Inside a switch's cover, this arm turns with the handle's shaft and pushes a snap plate on the box. It must lift out of the plate as the cover opens. Origin: the shaft's axis, at the shoulder the arm is clamped to; depths run into the box.

- Shaft end: 11 mm square with corners rounded to 14.94 mm diameter, 2.7 mm long.
- Snap plate: 20.1 to 23.1 mm deep, with a curved slot from 18.2 to 25.2 mm radius. At each end of the throw, the slot's end stands 8.8 mm from the middle of whatever enters it, and must not be touched.
- Push on the plate: up to 13 Nm, or 620 N at 21 mm radius.
- Travel: 82 degrees. Two fixed tabs, 0.1 to 6.1 mm deep, have corners at (±29, 14.3). They stop the arm with 15 Nm. At mid-throw the slot lies 139 degrees counterclockwise from +y, seen from the front.
- 10,000 operations; 3,000 arms a year.

The arm has a finger that hangs into the slot and a tail that meets the tabs, both cut from one 3 mm plate and bent once.

The finger reaches 20 mm down, so its push twists the flat part: 620 x 20 = 12,400 Nmm. At 25 mm wide the shear is 12,400 / (0.31 x 25 x 3²) = 178 MPa. S355 yields in shear at about 205 MPa. At 16 mm wide it would see some 290 MPa and stay bent. The full 25 mm therefore runs round the bend and 7 mm down, and only then narrows.

The finger itself is 16 mm wide, which leaves 0.8 mm to the slot's end at each stop. It passes 2.5 mm through the plate, so its rounded corners lie beyond the working edge.

The tail is 25 mm wide and 36 mm long, and its edges meet the tabs' corners at 41 degrees each side of the middle. The 6 mm inside bend, twice the thickness, suits S355. The square hole is 11.2 mm, 0.2 mm over the shaft.

CAD program (FreeCAD, mm):

```python
"""Drive arm. It keeps its full width round the bend, which the finger twists.
Drawn from the shaft's axis with z = 0 on the arm's underside, 3 mm deeper than the shaft's shoulder;
z points to the front, and x toward the finger."""

import math

import FreeCAD as App
import Part
from FreeCAD import Vector

DEPTH = 135
SHEET, STRAP, PLATE = 1.5, 2.5, 3  # enclosure; brackets; handle and mechanism
BACK = 39.5  # height of the box's back
TOP = BACK + DEPTH
PANEL_H = 9
FIELD_DEPTH = 2
FIELD_Z = TOP + PANEL_H - FIELD_DEPTH
THROW = 82
SHAFT_D = 15
SHAFT_SQUARE = 11
GLAND_FLANGE = (27, 3)
GLAND_Z = FIELD_Z - SHEET - STRAP
SHAFT_WAVE = (15.2, 22, 0.25, 0.9)
ARM_Z = GLAND_Z - GLAND_FLANGE[1] - SHAFT_WAVE[3] - PLATE
ARM_WAY, ARM_R, FINGER_R, FINGER_W, FINGER_TAPER = 270 - THROW / 2, 6, 19.5, 16, (7, 9)  # at half throw
ARM_TAIL = (25, 36)
DECK_Z, CHAMBER = BACK + 52, 24  # these and the next lines add up to the snap plate's height, LEVER_Z
ROTOR = Vector(0, 60.5, DECK_Z + CHAMBER)
ROOF = 4
FRAME_Z = ROTOR.z + CHAMBER + ROOF
BUSH_FLANGE = (16, 4)
LEVER_Z = FRAME_Z + PLATE + BUSH_FLANGE[1]


def tongue(width, length, r, start, end):
    """The outline of a flange with round outer corners, open between its sides' feet at start and end."""
    x = width / 2
    c = r * (1 - math.sqrt(0.5))
    return Part.Wire([
        Part.LineSegment(Vector(x, start, 0), Vector(x, length - r, 0)).toShape(),
        Part.Arc(Vector(x, length - r, 0), Vector(x - c, length - c, 0), Vector(x - r, length, 0)).toShape(),
        Part.LineSegment(Vector(x - r, length, 0), Vector(r - x, length, 0)).toShape(),
        Part.Arc(Vector(r - x, length, 0), Vector(c - x, length - c, 0), Vector(-x, length - r, 0)).toShape(),
        Part.LineSegment(Vector(-x, length - r, 0), Vector(-x, end, 0)).toShape(),
    ])


width, (shoulder, neck) = ARM_TAIL[0], FINGER_TAPER
half = width / 2
edge = FINGER_R - ARM_R  # where the bend starts

# The plate: round the shaft, out along the tail and back to the bend
turn = math.radians(270 - ARM_WAY)
corner = half * math.tan(turn / 2)  # where the tail's side meets the plate's
round_back = Part.Arc(
    Vector(0, half, 0),
    Vector(-half * math.sin(turn / 2), half * math.cos(turn / 2), 0),
    Vector(-half * math.sin(turn), half * math.cos(turn), 0),
).toShape()
tail = tongue(*ARM_TAIL, 3, 0, corner).rotated(Vector(0, 0, 0), Vector(0, 0, 1), -ARM_WAY)
sides = Part.makePolygon([
    Vector(corner, -half, 0), Vector(edge, -half, 0), Vector(edge, half, 0), Vector(0, half, 0),
])
plate = Part.Face(Part.Wire([round_back] + tail.Edges + sides.Edges)).extrude(Vector(0, 0, PLATE))

square = SHAFT_SQUARE + 0.2
hole = Part.makeBox(square, square, PLATE + 2, Vector(-square / 2, -square / 2, -1))
hole = hole.common(Part.makeCylinder((SHAFT_D + 0.2) / 2, PLATE + 2, Vector(0, 0, -1)))
plate = plate.cut(hole)

# The bend, downward
section = Part.Face(Part.makePolygon([
    Vector(edge, -half, 0), Vector(edge, half, 0), Vector(edge, half, PLATE), Vector(edge, -half, PLATE),
    Vector(edge, -half, 0),
]))
bend = section.revolve(Vector(edge, 0, -ARM_R), Vector(0, 1, 0), 90)

# The finger, drawn flat and then hung from the bend
tip = tongue(FINGER_W, ARM_Z - ARM_R - LEVER_Z + 2.5, 2.5, neck, neck)
root = Part.makePolygon([
    Vector(-FINGER_W / 2, neck, 0), Vector(-half, shoulder, 0), Vector(-half, 0, 0),
    Vector(half, 0, 0), Vector(half, shoulder, 0), Vector(FINGER_W / 2, neck, 0),
])
finger = Part.Face(Part.Wire(tip.Edges + root.Edges)).extrude(Vector(0, 0, PLATE))
finger.Placement = App.Placement(
    Vector(FINGER_R, 0, -ARM_R),
    App.Rotation(Vector(0, -1, 0), Vector(0, 0, -1), Vector(1, 0, 0), "ZXY"),
)

result = plate.multiFuse([bend, finger]).removeSplitter()
Part.show(result)
```
